This is the bottom frame of a turbomolecular pump, with 1 bar outside and backing vacuum inside; 1,000 are needed a year. Heights run from its underside, angles from the outlet. A cover's 96 mm spigot enters 6.5 mm from below (four M5, 120 mm circle, 45°). A floating 29.8 mm bearing holder fills heights 7 to 18. The motor housing registers at 50 mm and stands at 22 (four M4, 60 mm circle, 45°). An upper housing's 100 mm spigot enters 6.5 mm from the top at 56 (eight M3, 117 mm circle, from 22.5°). The KF25 outlet is at height 24, 57 mm out, its clamp on M6 bolts 43 × 30 mm apart. An electrical socket sits at 180°, height 36, 60 mm out (M3, 20.6 mm square). Inside, at height 22, one M4 screw holds its earth lead (70°, 41.5 mm out) and another its cable clip (180°, 38.5 mm out). M6 vent and purge plugs sit at 215°, heights 41 and 11; purge gas must reach the motor.

Most of these interfaces are round and share one axis, so the base is turned from 6061-T6, then milled and drilled for the side ports. The body is 130 mm across, which leaves room for the M3 circle outside the upper spigot.

A floor between heights 7 and 22 carries the motor above and the bearing holder below. The holder's 30 mm bore ends at 18.5, under a ledge with a 24 mm hole, so the holder has 0.5 mm of end float.

Above the floor, a 98 mm chamber collects the gas and opens into the 24 mm outlet bore. The chamber's wall behind the outlet flat is 8 mm at its thinnest, yet the M6 holes stay blind: they end 1.2 mm short of the chamber. The floor's M4 holes go right through, so they trap no gas. Purge gas drops below the floor through one 3 mm hole and rises into the motor through another.

The part in build123d (millimetres):

```python
"""Base."""

from math import cos, radians, sin
from build123d import *

G18 = 9.728  # G1/8 pipe thread
PITCH = {2: 0.4, 3: 0.5, 4: 0.7, 5: 0.8, 6: 1, 8: 0.75, G18: 0.907}
CORE = {2: 1.6, 3: 2.5, 4: 3.3, 5: 4.2, 6: 5, 8: 7.2, G18: 8.8}
CLEAR = {3: 3.4, 4: 4.5, 5: 5.5, 6: 6.6}
EDGE = 0.5
LEAD_IN = 0.8
RECESS_H = 7
FINE_DEPTH = 1.15
FINE_W = 2
BODY_R = 65
COVER_BOLT_R = 60
COVER_SPIGOT_R = 48
BASE_H, SOCKET_FLAT, OUTLET_FLAT = 56, 60, 57
FLOOR_Z, PLENUM_R, MIDDLE_SPIGOT_R, REGISTER_H = 22, 49, 50, 2.5
SOCKET_Z = 36
SOCKET_PITCH = 20.6
SOCKET_HOLE_R = 8
SOCKET_SEAL_R = 9
PORT_ANGLE, VENT_Z, PURGE_Z, SPOT_AT, SPOT_R = 215, 41, 11, 64, 6.5
PLUG_SEAL_R = 5
PLUG_RELIEF = (CLEAR[6], 2.5)
PURGE_D, PURGE_DOWN_R, PURGE_UP_R = 3, 40, 18.5
PORT_DEPTH = SPOT_AT - PURGE_DOWN_R + 2
EARTH_R = 41.5
EARTH_ANGLE = 70
CLIP_BOLT_R = 38.5
TAP_DEPTH = {"joint": 8, "cover": 9, "socket": 6.5, "outlet": 8.5, "port": 11, "floor": 10, "retainer": 6.5, "rotor": 9, "trim": 6}
OUTLET_Z = 24
OUTLET_BOLTS = (43, 30)
KF_BORE_R = 12
KF_RECESS_R = 13.1
KF_RECESS_H = 2.5
OUTLET_END = 36
FOOT_BOLT_R = 58.5
TOWER_R = 25
TOWER_BOLT_R = 30
SEAT_R = 15
HOLDER_H = 11
STOP_R = 12
END_FLOAT = 0.5


def polar(r, angle, z=0):
    return (r * cos(radians(angle)), r * sin(radians(angle)), z)


def bolt_circle(r, count, z, start=0, facing=1):
    """Mouths of evenly spaced holes that face up (1) or down (-1)."""
    return [Plane(polar(r, start + 360 * k / count, z), z_dir=(0, 0, facing)).location for k in range(count)]


def side(r, angle, z):
    """A place on the wall: its z points outward and its y up."""
    return Plane(polar(r, angle, z), x_dir=polar(1, angle + 90), z_dir=polar(1, angle)).location


def corners(face, w, h):
    return [face * Pos(x * w / 2, y * h / 2) for x, y in ((1, 1), (-1, 1), (-1, -1), (1, -1))]


SOCKET_FACE, OUTLET_FACE = side(SOCKET_FLAT, 180, SOCKET_Z), side(OUTLET_FLAT, 0, OUTLET_Z)
PORT_FACES = [side(SPOT_AT, PORT_ANGLE, z) for z in (VENT_Z, PURGE_Z)]
SOCKET_TAPS, OUTLET_TAPS = corners(SOCKET_FACE, SOCKET_PITCH, SOCKET_PITCH), corners(OUTLET_FACE, *OUTLET_BOLTS)
FOOT_TAPS = bolt_circle(FOOT_BOLT_R, 8, BASE_H, 22.5)
COVER_TAPS = bolt_circle(COVER_BOLT_R, 4, 0, 45, -1)
TOWER_TAPS = bolt_circle(TOWER_BOLT_R, 4, FLOOR_Z, 45)
EARTH_TAP, CLIP_TAP = Pos(polar(EARTH_R, EARTH_ANGLE, FLOOR_Z)), Pos(-CLIP_BOLT_R, 0, FLOOR_Z)
FLOOR_TAPS = [*TOWER_TAPS, EARTH_TAP, CLIP_TAP]
PURGE_DOWN, PURGE_UP = (bolt_circle(r, 1, RECESS_H, PORT_ANGLE, -1)[0] for r in (PURGE_DOWN_R, PURGE_UP_R))
CUT = Mode.SUBTRACT


def revolved(*points, mode=Mode.ADD):
    with BuildSketch(Plane.XZ) as profile:
        Polygon(*points, align=None)
    revolve(profile.sketch, Axis.Z, mode=mode)


def ring(inner, outer, low, high, mode=Mode.ADD):
    revolved((inner, low), (outer, low), (outer, high), (inner, high), mode=mode)


def circles(body, *places):
    """The round edges at these (radius, height)."""
    return [e for e in body.edges().filter_by(GeomType.CIRCLE)
            if any(abs(e.radius - r) + (e.arc_center - (0, 0, z)).length < 1e-4 for r, z in places)]


def holes(mouths, d, depth, above=0):
    with Locations(*[mouth * Pos(0, 0, (above - depth) / 2) for mouth in mouths]):
        Cylinder(d / 2, depth + above, mode=CUT)


def drilled_depth(size, depth):
    return depth + 2 * PITCH[size]


def tapped(mouths, size, depth, drilled=None):
    holes(mouths, size, depth)
    holes(mouths, CORE[size], drilled or drilled_depth(size, depth))


with BuildPart() as body:
    ring(STOP_R, BODY_R, 0, BASE_H)
    ring(0, SEAT_R, 0, RECESS_H + HOLDER_H + END_FLOAT, CUT)
    ring(0, COVER_SPIGOT_R, 0, RECESS_H, CUT)
    for r, z in (TOWER_R, FLOOR_Z - REGISTER_H), (PLENUM_R, FLOOR_Z), (MIDDLE_SPIGOT_R, BASE_H - RECESS_H):
        ring(0, r, z, BASE_H, CUT)
    chamfer(circles(body, (BODY_R, 0), (BODY_R, BASE_H)), EDGE)
    chamfer(circles(body, (COVER_SPIGOT_R, 0), (SEAT_R, RECESS_H), (MIDDLE_SPIGOT_R, BASE_H)), LEAD_IN)
    with Locations(SOCKET_FACE, OUTLET_FACE):
        Box(2 * BODY_R, 2 * BASE_H, BODY_R, align=(Align.CENTER, Align.CENTER, Align.MIN), mode=CUT)
    # KF25 outlet port
    holes([OUTLET_FACE], 2 * KF_BORE_R, OUTLET_FLAT - OUTLET_END)
    holes([OUTLET_FACE], 2 * KF_RECESS_R, KF_RECESS_H)
    tapped(OUTLET_TAPS, 6, TAP_DEPTH["outlet"])
    # Socket
    holes([SOCKET_FACE], 2 * SOCKET_HOLE_R, SOCKET_FLAT - PLENUM_R + 2)
    with BuildSketch(SOCKET_FACE):
        Circle(SOCKET_SEAL_R + FINE_W)
        Circle(SOCKET_SEAL_R, mode=CUT)
    extrude(amount=-FINE_DEPTH, mode=CUT)
    tapped(SOCKET_TAPS, 3, TAP_DEPTH["socket"])
    # The vent opens into the plenum; purge gas goes under the floor, then up into the motor room
    holes(PORT_FACES, 2 * SPOT_R, 0, above=BODY_R - SPOT_AT + 1)
    holes(PORT_FACES, 2 * PLUG_SEAL_R, FINE_DEPTH)
    holes(PORT_FACES, *PLUG_RELIEF)
    tapped(PORT_FACES, 6, TAP_DEPTH["port"], PORT_DEPTH)
    holes([PURGE_DOWN], PURGE_D, PURGE_Z - RECESS_H)
    holes([PURGE_UP], PURGE_D, FLOOR_Z - RECESS_H)
    tapped(FOOT_TAPS, 3, TAP_DEPTH["joint"])
    tapped(COVER_TAPS, 5, TAP_DEPTH["cover"])
    # Holes in the floor are drilled through, so that they trap no gas
    tapped(FLOOR_TAPS, 4, TAP_DEPTH["floor"], FLOOR_Z - RECESS_H)

result = body.part
```
